Worn on the forearm under cloth, this open box holds a circuit board of 102 × 41 × 1.6 mm; a lid of the same outline closes it. From the board's middle, M2 screws sit at x ±47.5, y ±17.5 mm and go into 4 mm long inserts. On the +y edge are three 17 mm wide sockets at x −26, 0 and 26. On the −x end are two of 10.8 mm at y ±6.5; on the +x end, one of 9.7 mm at y 8 and one of 8 mm at y −5. A switch at x 30 on the −y edge has a 3.8 mm knob that stands out 9 mm and slides 3.8 mm. A 28 mm long tab on that edge reaches out 1.5 mm. Parts rise 6.8 mm above the board. Room is 115 × 52 × 16 mm, without the lid. Twenty are needed a year.

The switch's knob stands out past any wall, so the board couldn't be lowered behind closed windows. Every opening in the sides is therefore a notch, open to the rim: the board goes in from above with its switch, the plugs are pushed home from the sides, and the lid closes the box. Each plug has 0.3 mm of play per side, and the knob's notch is 8.6 mm wide for its travel.

The box is 108 × 48 mm with 1.5 mm walls, which leaves 0.5 mm beside the tab. Bosses, 5 mm high with the floor, take the 4 mm inserts, and four 3 mm posts support the board between them. Height adds up from there: 5 + 1.6 + 6.8 = 13.4 mm, so the rim is at 14 mm.

Bottom edges are rounded at 1.2 mm toward the arm. Printed PA12 makes eight notches and the bosses without a mould, which 20 a year wouldn't repay.

The part in CadQuery (millimetres):

```python
"""Case. Each plug lies in a notch that is open to the rim."""

import cadquery as cq

CASE_L, CASE_W, CASE_T, CASE_R, CASE_EDGE, CASE_WALL, LID_T = 108, 48, 15.5, 5, 1.2, 1.5, 1.5
BOARD_L = 102
BOARD_W = 41
BOARD_T = 1.6
BOARD_Z = 5
CASE_BOLTS = [(x, y) for x in (-47.5, 47.5) for y in (-17.5, 17.5)]
BOSS_D = 6.4
INSERT_D = 3
SUPPORTS = [(x, y) for x in (-16, 16) for y in (-17.5, 17.5)]
PORT_INSET = 0.8
MOTOR_SOCKET, MOTOR_PORTS = (17, 4.3, 3), [(x, BOARD_W / 2 - PORT_INSET, 90) for x in (-26, 0, 26)]  # JST SH, 15 poles
SENSOR_SOCKET, SENSOR_PORTS = (10.8, 4.1, 4.3), [(PORT_INSET - BOARD_L / 2, y, 180) for y in (6.5, -6.5)]  # JST GH, 6 poles
POWER_SOCKET, POWER_PORT = (9.7, 9.9, 4.4), (BOARD_L / 2, 8, 0)  # Micro-Fit 3.0, 2 poles
SERVICE_SOCKET, SERVICE_PORT = (8, 4.3, 3), (BOARD_L / 2 - PORT_INSET, -5, 0)  # JST SH, 6 poles
SWITCH_PORT = (30, -BOARD_W / 2, 270)
KNOB = (3.8, 9)
PLUG_OUT = 8
NOTCH_PLAY = 0.3


def notch(place, width, z):
    x, y, turn = place
    return (
        cq.Workplane("XY")
        .box(PLUG_OUT, width, CASE_T, centered=(False, True, False))
        .rotate((0, 0, 0), (0, 0, 1), turn)
        .translate((x, y, z))
    )


RIM_Z = CASE_T - LID_T
SIGNAL_PORTS = [*((p, MOTOR_SOCKET) for p in MOTOR_PORTS), *((p, SENSOR_SOCKET) for p in SENSOR_PORTS), (SERVICE_PORT, SERVICE_SOCKET)]

top = BOARD_Z + BOARD_T
cavity = (
    cq.Workplane("XY", origin=(0, 0, CASE_WALL))
    .rect(CASE_L - 2 * CASE_WALL, CASE_W - 2 * CASE_WALL)
    .extrude(RIM_Z)
    .edges("|Z")
    .fillet(CASE_R - CASE_WALL)
)
case = (
    cq.Workplane("XY")
    .rect(CASE_L, CASE_W)
    .extrude(RIM_Z)
    .edges("|Z")
    .fillet(CASE_R)
    .faces("<Z")
    .edges()
    .fillet(CASE_EDGE)
    .cut(cavity)
)
case = case.union(cq.Workplane("XY").pushPoints(CASE_BOLTS).circle(BOSS_D / 2).extrude(BOARD_Z))
case = case.cut(cq.Workplane("XY").pushPoints(CASE_BOLTS).circle(INSERT_D / 2).extrude(BOARD_Z))
case = case.union(cq.Workplane("XY").pushPoints(SUPPORTS).circle(1.5).extrude(BOARD_Z))
for place, (width, _, _) in [*SIGNAL_PORTS, (POWER_PORT, POWER_SOCKET)]:
    case = case.cut(notch(place, width + 2 * NOTCH_PLAY, top))
case = case.cut(notch(SWITCH_PORT, 2 * KNOB[0] + 1, top + 1))

result = case
```
